- One shaft joins a robot arm to its motor, brake and encoder drive, with no coupling between them.
- All positions are in mm from the arm's middle plane, toward the motor:
  - support bearing 6000, bore 10: -28 to -20
  - arm, bore 12, with a keyway for a 4 × 4 × 20 key: -14.3 to 14.3
  - front motor bearing 6002, bore 15: 71.5 to 80.5
  - armature hub, bore 18, pressed on: 86 to 106
  - rear motor bearing 6002: 110 to 119
  - encoder adapter, bore 12: from 124, with an M5 set screw at 137
- The support bearing, arm and front bearing go on from the support end; the rest from the other end.
- Torque between hub and arm: 9.5 N m from the motor, 12 N m from the brake.
- 15 a year.

Every neighbour must pass over the seats before its own, so the diameters rise from both ends to a 20 mm collar at 80.5 to 86. The front bearing stops against one side of it and the hub against the other. A 17.5 mm step stops the rear bearing at 110.

From the arm to the front bearing the shaft is 14.8 mm: as thick as the bearing can slide over. The weakest place is the keyseat, 2.5 mm deep in the 12 mm seat. Counting only the 9.5 mm circle that remains, 12 N m gives 16 × 12,000 / (π × 9.5³) = about 71 MPa, which is low for 42CrMo4.

The shaft is turned from both ends, keyseated, then ground in line. The hub's seat is 18.04 mm for a press fit. Both 12 mm seats are 11.98, so arm and adapter slide on by hand. A flat 0.9 mm deep on the last 10 mm takes the set screw and keeps its burr below the surface.

The model, in build123d:

```python
"""Motor shaft."""

from build123d import *

IN = 25.4
LEAD = 0.3  # lead-in chamfer of bores and shaft ends
MOTOR_V = 67.5
MOTOR_WALL = 10
CHAMBER_L = 35.5
PILOT_H = 3
MOTOR_BEARING = (15, 32, 9, 20.4)  # 6002 with C3 clearance: bore, outside, width, inner ring
REAR_V = MOTOR_V + 2 * MOTOR_WALL + CHAMBER_L
FRONT_SEAT_V = MOTOR_V + MOTOR_WALL + PILOT_H  # inner faces of the two bearings
REAR_SEAT_V = REAR_V - MOTOR_WALL - PILOT_H
END_D, FLAT = 12, 0.9  # the arm's seat and the rear end, and the depth of the flat on that end
SLIP = 0.02
PRESS = 0.04
SNUG = 0.005
REACH_D, COLLAR_D, FLAT_L = 14.8, 20, 10  # from the arm to the motor the shaft just passes the front bearing
ADAPTER_V = REAR_V + 1
REAR_END_L = 17
HUB_V = 86
HUB_L = 20
HUB_BORE = 18
SUPPORT_BEARING = (10, 26, 8, 15.1)  # 6000
KEY_W = 4
KEY_L = 20
KEY_IN = 2.5
SUPPORT_V = -20
ARM_W = 9 / 8 * IN


def stepped(start, *steps, edge=LEAD):
    """Profile (diameter, z) of a row of cylinders (diameter, end), with the outer corners chamfered, but for those of small steps."""
    points, sizes = [], [0, *(d for d, _ in steps), 0]
    for k, (d, end) in enumerate(steps):
        points += [(d - 2 * edge, start), (d, start + edge)] if d > sizes[k] + 3 * edge else [(d, start)]
        points += [(d, end - edge), (d - 2 * edge, end)] if d > sizes[k + 2] + 3 * edge else [(d, end)]
        start = end
    return points


def lathe_section(outside, inside=None):
    """Half section of a round piece; both profiles are (diameter, z) with z rising."""
    inside = inside or [(0, outside[0][1]), (0, outside[-1][1])]
    with BuildSketch(Plane.XZ) as half:
        Polygon(*[(d / 2, z) for d, z in [*outside, *reversed(inside)]], align=None)
    return half.sketch


DOWN = (Align.CENTER, Align.CENTER, Align.MAX)
SHAFT_V, SHAFT_END_V = SUPPORT_V - SUPPORT_BEARING[2], ADAPTER_V + REAR_END_L
SHAFT_STEPS = [(SUPPORT_BEARING[0] - SLIP / 2, SUPPORT_V), (END_D - SLIP, ARM_W / 2), (REACH_D, FRONT_SEAT_V - MOTOR_BEARING[2] - 1), (MOTOR_BEARING[0] + SNUG, FRONT_SEAT_V),
               (COLLAR_D, HUB_V), (HUB_BORE + PRESS, HUB_V + HUB_L), (HUB_BORE - 0.5, REAR_SEAT_V), (MOTOR_BEARING[0] + SNUG, ADAPTER_V), (END_D - SLIP, SHAFT_END_V)]

with BuildPart() as shaft:
    revolve(lathe_section(stepped(SHAFT_V, *SHAFT_STEPS)), Axis.Z)
    with BuildSketch(Plane.XZ.offset(KEY_IN - END_D / 2)):
        SlotOverall(KEY_L, KEY_W, rotation=90)
    extrude(amount=-KEY_W, mode=Mode.SUBTRACT)
    with Locations((0, END_D - FLAT, SHAFT_END_V)):
        Box(END_D, END_D, FLAT_L, align=DOWN, mode=Mode.SUBTRACT)

result = shaft.part
```
